- Job: hangs a powered exoskeleton leg from its swing pin. Four a year, indoors.
- Datum: the leg's upright turning axis; z = 0 on top of four 6 mm high spacers, y to the rear.
- Below: a gear case, 56 mm wide, from y = −28 to 58. Its M5 threads are at (±20, −18) and (±21, 52).
- A 36 mm motor stands upright through the part at y = 37.5.
- Rear: a horizontal pin at z = −7 with a 20 × 5 mm spigot. Its 30 mm collar bears at y = 80, drawn up by an M8 screw through the pin.
- Two 6 mm stop dowels, at x = ±18.5 and z = −7, project 9.5 mm rearward.
- An angle sensor sits on the axis with its mounting face at z = 6, its 10 mm nose down and M3 screws at y = ±10. It reads an 8 mm magnet on the turning shaft below, which reaches up to z = 2.5. Its three 1.2 mm wires leave it to the front and go down through the part. A 48 × 40 mm lid, centred at y = −5, covers it, with M3 screws at (±18, 5).
- Load: 76 N m peak about the sideways axis.

The leg's whole torque has to get from the case to the pin past a 36 mm motor. I mill the part from 7075 as a 16 mm plate with a lug hanging behind the case.

The motor's passage is 36.6 mm, which leaves a 9.7 mm web on each side. If all 76 N m went through them, the stress would be 76,000 / (2 × 9.7 × 16² / 6) = 92 MPa, before the holes raise it locally. That is why I use the hard alloy, and why the rear screws keep their heads on top instead of in counterbores beside the passage.

The lug is 20 mm thick and reaches 24 mm below the plate. It takes the spigot in a 5.5 mm deep seat, with 14.5 mm of M8 thread beyond, and the dowels in blind reamed holes.

At the front a pocket leaves a 6 mm floor for the sensor. The two front screws are sunk, so that the lid lies flat.

The part in FreeCAD (millimetres):

```python
"""Hip carrier. The grey plate that carries the leg; the motor stands through it, and the angle sensor is screwed into its pocket.
The hip's torque passes beside the motor, so the rear screws stand well behind its axis, with their heads on top.
Here z = 0 is the underside of the gear case; the brief's z = 0, the plate's underside, is at z = 50."""

import FreeCAD as App
import Part
from FreeCAD import Vector

Y = Vector(0, 1, 0)
Z = Vector(0, 0, 1)
BOTH = (-1, 1)
LEAD_IN = 0.5
PRESS = 0.02
PITCH = {3: 0.5, 4: 0.7, 5: 0.8, 6: 1, 8: 1.25}
CLEARANCE = {3: 3.4, 4: 4.5, 5: 5.5, 6: 6.6, 8: 8.5}
COUNTERBORE = {3: 6, 5: 9.5, 8: 14.5}
CASE_W = 56
CASE_FRONT = -28
CASE_H = 44
SPUR_MODULE = 1
SPUR_TEETH = (25, 50)
SPUR_CENTRES = SPUR_MODULE * sum(SPUR_TEETH) / 2
SENSOR_CAP_H = 6
CARRIER_Z, CARRIER_T, CARRIER_BACK, CARRIER_R = CASE_H + SENSOR_CAP_H, 16, 80, 12
LUG_FRONT, LUG_Z, ABDUCTION_Z = 60, 26, 43
LID_L = 40
LID_Y = -5
ABDUCTION_PIN = 20
ABDUCTION_STOP_R = 18.5
PIN_SPIGOT_L = 5
ABDUCTION_DOWEL = 6
ABDUCTION_DOWEL_DEEP = 14.5
ROTATION_SHAFT_TOP = 48
SMALL_MOTOR_D = 36
SENSOR_EARS = (-10, 10)
SENSOR_NOSE = 10
SENSOR_NOSE_H = 2
MAGNET_H = 4.5
MAGNET_GAP = 1.5


def plain(d, points, along, depth):
    return [Part.makeCylinder(d / 2, depth, Vector(*p), along) for p in points]


def clear(m, points, along, depth):
    """Clearance holes for a screw."""
    return plain(CLEARANCE[m], points, along, depth)


def tapped(m, points, along, depth, blind=False):
    holes = plain(m, points, along, depth)
    if blind:
        holes += pilot(m - PITCH[m], points, along, depth + 2 * PITCH[m])
    return holes


def reamed(d, points, along, depth):
    """Blind reamed holes."""
    return plain(d, points, along, depth) + pilot(round(d - 0.2, 1), points, along, depth + 0.5)


def pilot(d, points, along, depth):
    """The drill that goes first; a blind hole ends in its point."""
    tips = [Part.makeCone(d / 2, 0, 0.3 * d, Vector(*p) + along * depth, along) for p in points]
    return plain(d, points, along, depth) + tips


def seat(d, at, along, depth):
    """A flat-bottomed bore with its lead-in."""
    return [Part.makeCylinder(d / 2, depth, Vector(*at), along),
            Part.makeCone(d / 2 + LEAD_IN, d / 2, LEAD_IN, Vector(*at), along)]


def upright_edges(shape):
    return [e for e in shape.Edges if e.BoundBox.ZLength > 1]


CARRIER_TOP, CARRIER_SEAT = CARRIER_Z + CARRIER_T, CARRIER_Z + 10
FRONT_SCREWS = [(s * 20, -18) for s in BOTH]
REAR_SCREWS = [(s * 21, 52) for s in BOTH]
SENSOR_POCKET = (18, LID_L - 2, 4)
SENSOR_FLOOR = ROTATION_SHAFT_TOP + MAGNET_H + MAGNET_GAP + SENSOR_NOSE_H
MOTOR_PASSAGE = SMALL_MOTOR_D + 0.6
SENSOR_REGISTER, WIRE_HOLE, WIRE_HOLE_Y = SENSOR_NOSE + 0.2, 5, -21
SENSOR_HOLES = (plain(SENSOR_REGISTER, [(0, 0, SENSOR_FLOOR)], -Z, SENSOR_FLOOR - CARRIER_Z)
                + plain(WIRE_HOLE, [(0, WIRE_HOLE_Y, SENSOR_FLOOR)], -Z, SENSOR_FLOOR - CARRIER_Z)
                + tapped(3, [(0, y, SENSOR_FLOOR) for y in SENSOR_EARS], -Z, SENSOR_FLOOR - CARRIER_Z))
LID_SCREWS = [(s * 18, 5) for s in BOTH]
SUNK_HOLES = (plain(COUNTERBORE[5], [(x, y, CARRIER_SEAT) for x, y in FRONT_SCREWS], Z, CARRIER_T)
              + clear(5, [(x, y, CARRIER_SEAT) for x, y in FRONT_SCREWS], -Z, CARRIER_SEAT - CARRIER_Z))  # under the lid
PIN_SEAT_DEEP = PIN_SPIGOT_L + 0.5
CARRIER_HOLES = (clear(5, [(x, y, CARRIER_TOP) for x, y in REAR_SCREWS], -Z, CARRIER_T)
                 + tapped(3, [(x, y, CARRIER_TOP) for x, y in LID_SCREWS], -Z, 8, blind=True)
                 + tapped(8, [(0, CARRIER_BACK - PIN_SEAT_DEEP, ABDUCTION_Z)], -Y, CARRIER_BACK - PIN_SEAT_DEEP - LUG_FRONT)
                 + reamed(ABDUCTION_DOWEL - PRESS, [(s * ABDUCTION_STOP_R, CARRIER_BACK, ABDUCTION_Z) for s in BOTH], -Y, ABDUCTION_DOWEL_DEEP))

carrier = Part.makeBox(CASE_W, CARRIER_BACK - CASE_FRONT, CARRIER_T, Vector(-CASE_W / 2, CASE_FRONT, CARRIER_Z))
front_corners = [e for e in upright_edges(carrier) if e.CenterOfMass.y < CASE_FRONT + 1]
carrier = carrier.makeFillet(CARRIER_R, front_corners)
lug = Part.makeBox(CASE_W, CARRIER_BACK - LUG_FRONT, CARRIER_Z - LUG_Z, Vector(-CASE_W / 2, LUG_FRONT, LUG_Z))
carrier = carrier.fuse(lug).removeSplitter()

motor_passage = Part.makeCylinder(MOTOR_PASSAGE / 2, CARRIER_T, Vector(0, SPUR_CENTRES, CARRIER_Z))
pocket_w, pocket_l, pocket_r = SENSOR_POCKET
pocket = Part.makeBox(pocket_w, pocket_l, CARRIER_T, Vector(-pocket_w / 2, LID_Y - pocket_l / 2, SENSOR_FLOOR))
pocket = pocket.makeFillet(pocket_r, upright_edges(pocket))

pin_seat = seat(ABDUCTION_PIN, (0, CARRIER_BACK, ABDUCTION_Z), -Y, PIN_SEAT_DEEP)
for tool in [motor_passage, pocket] + SUNK_HOLES + CARRIER_HOLES + SENSOR_HOLES + pin_seat:
    carrier = carrier.cut(tool)

result = carrier.removeSplitter()
Part.show(result)
```
